A tool changer arm needs 400 sprung plungers a year, each pressing a 20 kg holder into an open hook hundreds of times a day in coolant mist and chips. Outward from the upright shaft's axis, each slides in a 20 mm bore from 75 to 200 and a 12.5 mm bore from 44.8 to 75; its spring, 14 inside, is 70 long at rest from a seat at 75, and a 7.8 mm side pin at 165, ending 6.5 from the bore's axis, must allow 12.5 inward. The 98.4 mm flange swings in past it and seats 265 out, 24.5 beside the bore's axis, its lower rim 3 to 7.5 above; braking pushes it inward with 460 N against an upright lock pin at 40, whose 7° cone, narrowing upward, meets it at 53, and whose lowered head lies 7.5 below the axis while an 8 mm neck stays.

A flange has to push the plunger aside and then be held by it, so the nose is a half cylinder of 10 mm radius, parallel to the holder's axis. It meets the rim along a line; a ball end would touch above its centre and push the holder upward. At rest the nose is centred 216 mm out, and a seated flange holds it at 265 - √(59.2² - 24.5²) = 211, so the spring still presses. An 8 mm slot takes the side pin, which limits the travel and keeps the nose from turning. The 12 mm tail passes 1.5 mm above the lowered lock, stops 1.4 mm short of its neck, and ends in a 7° slope that lies along the lock's cone.

The tail carries 460 / 113 = 4 MPa on average, so wear decides the material: 16MnCr5, turned and milled, case-hardened to 58 HRC and ground to 19.94 mm where it slides.

The part in OpenSCAD (millimetres):

```openscad
// Plunger. z is the distance from the shaft.

$fn = 96;

RUN = 0.06;
PLUNGER_D = 20;
NOSE_X = 216;  // a seated flange holds the nose 5 off its stop, a passing one 11.7
NOSE_W = 26;
NOSE_D = 33;
NOSE_CONE = 4;
PLUNGER_BACK = 145;
PLUNGER_TAIL = 57.8;
PLUNGER_TAIL_D = 12;
PLUNGER_TRAVEL = 12.5;
STOP_X = 165;
STOP_TIP = 8;
SLOT_FLOOR = 6;
WEDGE = tan(7);
TIP_D = 2;
CHAMFER = 0.5;
eps = 0.01;

// The turned outline, as [radius, z]; the rounded nose trims its top.
PLUNGER = [
    [0, PLUNGER_TAIL + WEDGE * TIP_D / 2],
    [TIP_D / 2, PLUNGER_TAIL + WEDGE * TIP_D / 2],
    [PLUNGER_TAIL_D / 2, PLUNGER_TAIL + WEDGE * PLUNGER_TAIL_D / 2],
    [PLUNGER_TAIL_D / 2, PLUNGER_BACK],
    [(PLUNGER_D - RUN) / 2 - CHAMFER, PLUNGER_BACK],
    [(PLUNGER_D - RUN) / 2, PLUNGER_BACK + CHAMFER],
    [(PLUNGER_D - RUN) / 2, NOSE_X - NOSE_CONE],
    [NOSE_D / 2, NOSE_X],
    [NOSE_D / 2, NOSE_X + PLUNGER_D / 2 + eps],
    [0, NOSE_X + PLUNGER_D / 2 + eps]
];

// Flat-sided envelope with a round end, which shapes the nose.
module nose_envelope() {
    rotate([90, 0, 90])
        linear_extrude(NOSE_W, center = true)
            hull()
                for (z = [0, NOSE_X])
                    translate([0, z]) circle(d = PLUNGER_D);
}

// Slot in which the stop's tip runs.
module stop_slot() {
    hull()
        for (z = [STOP_X, STOP_X + PLUNGER_TRAVEL])
            translate([0, SLOT_FLOOR, z])
                rotate([-90, 0, 0])
                    cylinder(d = STOP_TIP, h = PLUNGER_D);
}

difference() {
    intersection() {
        rotate_extrude() polygon(PLUNGER);
        nose_envelope();
    }
    stop_slot();
}
```
